Two reduction stages in a rover's axle gearbox use the same wheel, and there are two gearboxes, so four are needed a year.

- Meshes with a hardened 12-tooth pinion: module 0.8, 20°, profile shift +0.3, centres 22.4 mm apart. Each stage reduces 44:12.
- The pinion's face covers the wheel's place, which is 6 mm wide.
- Sits on a ground shaft seat, 6.03 across and 6 long, against a shoulder. It must hold by this seat alone.
- Peak torque 0.91 N m, which is 52 N at the teeth, with reversals and stalls.
- Runs in grease inside a closed case.
- The axle is unsprung, so spare mass is unwelcome.

The ratio fixes 44 teeth. At 22.4 mm centres the pinion's +0.3 shift has to be given back, so the wheel gets −0.3, and its tips come to 36.3 mm.

I make it from 42CrMo4 and leave it soft. Each of its teeth meets the pinion 3.7 times less often than a pinion tooth meets it, and 52 N on a 6 mm face is only about 30 MPa at the root. Without hardening, bore and teeth stay as they were cut. The blank is turned and its bore reamed in one chucking, so the teeth, hobbed from that bore, run true.

The bore is 6.00 on a 6.03 seat, a press fit that needs no key. It grips over 5.4 mm, between the bore's two 0.3 mm lead-ins. Six 8 mm holes on a 20 mm circle take out about 14 g, roughly a third of the wheel. They leave a 3 mm wall round the bore, which keeps the press fit tight, and over 2 mm under the teeth.

The part in build123d (millimetres):

```python
"""Gear wheel."""

import math
from functools import cache
from build123d import *

EDGE = 0.3
MODULE, SHIFT, BACKLASH = 0.8, 0.3, 0.06
WHEEL_TEETH = 44
WHEEL_W = 6
SEAT_D = 6
CUT = Mode.SUBTRACT
Z = Vector(0, 0, 1)


def polar(radius, degrees):
    return radius * math.cos(math.radians(degrees)), radius * math.sin(math.radians(degrees))


def profile(plane, *corners):
    """A polygon; a third number rounds that corner."""
    with BuildSketch(plane) as sketch:
        Polygon(*[corner[:2] for corner in corners], align=None)
        for x, y, *radius in corners:
            if radius:
                fillet(sketch.vertices().sort_by_distance((x, y, 0))[0], radius[0])
    return sketch.sketch


def stepped(start, *steps, edge=EDGE):
    """The (radius, z) line of a turned outside from z = start through (diameter, z) steps, its outer corners broken."""
    line = []
    for k, (d, end) in enumerate(steps):
        before, after = steps[k - 1][0] if k else 0, steps[k + 1][0] if k + 1 < len(steps) else 0
        line += [(d / 2 - edge, start), (d / 2, start + edge)] if d - before > 2 * edge else [(d / 2, start)]
        line += [(d / 2, end - edge), (d / 2 - edge, end)] if d - after > 2 * edge else [(d / 2, end)]
        start = end
    return line


def section(line):
    """Half the section of a solid of revolution about z."""
    return profile(Plane.XZ, (0, line[0][1]), *line, (0, line[-1][1]))


def bore(d, start, end, mouths=(EDGE, EDGE)):
    """Half the section of a hole along z, with a lead-in at each end that is given one."""
    way, r = math.copysign(1, end - start), d / 2
    first = [(r + mouths[0], start), (r, start + way * mouths[0])] if mouths[0] else [(r, start)]
    last = [(r, end - way * mouths[1]), (r + mouths[1], end)] if mouths[1] else [(r, end)]
    return section(first + last)


def tip_diameter(teeth, shift):
    return MODULE * (teeth + 2 + 2 * shift)


def tooth_gaps(teeth, shift, z):
    """What the hob takes from a blank: involute teeth of 20 degrees, one of them centred on +x."""
    pitch, pressure = MODULE * teeth / 2, math.radians(20)
    base, root, tip = pitch * math.cos(pressure), pitch - MODULE * (1.25 - shift), tip_diameter(teeth, shift) / 2 + 0.1
    thick = MODULE * (math.pi / 2 + 2 * shift * math.tan(pressure)) - BACKLASH
    involute = lambda a: math.tan(a) - a
    half = lambda r: math.degrees(thick / 2 / pitch + involute(pressure) - involute(math.acos(min(base / r, 1))))
    foot, step = max(base, root), 360 / teeth
    radii = foot, (2 * foot + tip) / 3, tip
    edges = []
    for k in range(teeth):
        left, right = [polar(r, k * step + half(r)) for r in radii], [polar(r, (k + 1) * step - half(r)) for r in radii]
        floor = [left[0], *([polar(root, k * step + half(root)), polar(root, (k + 1) * step - half(root))] if root < base else []), right[0]]
        edges += [Edge.make_line(polar(tip, k * step - half(tip)), left[2]), Edge.make_three_point_arc(*left[::-1]), *map(Edge.make_line, floor, floor[1:]), Edge.make_three_point_arc(*right)]
    return Pos(0, 0, z) * Face(Wire.make_circle(tip + 1), [Wire(edges)])


WHEEL_D = tip_diameter(WHEEL_TEETH, -SHIFT)
GEAR_WHEEL_LINE = stepped(0, (WHEEL_D, WHEEL_W))
GEAR_WHEEL_HOLES = (8, 10, 6)


@cache
def make_gear_wheel():
    with BuildPart() as wheel:
        revolve(section(GEAR_WHEEL_LINE), Axis.Z)
        revolve(bore(SEAT_D, 0, WHEEL_W), Axis.Z, mode=CUT)
        with PolarLocations(*GEAR_WHEEL_HOLES[1:]):
            Hole(GEAR_WHEEL_HOLES[0] / 2)
        extrude(tooth_gaps(WHEEL_TEETH, -SHIFT, 0), WHEEL_W, dir=Z, mode=CUT)
    return wheel.part


result = make_gear_wheel()
```
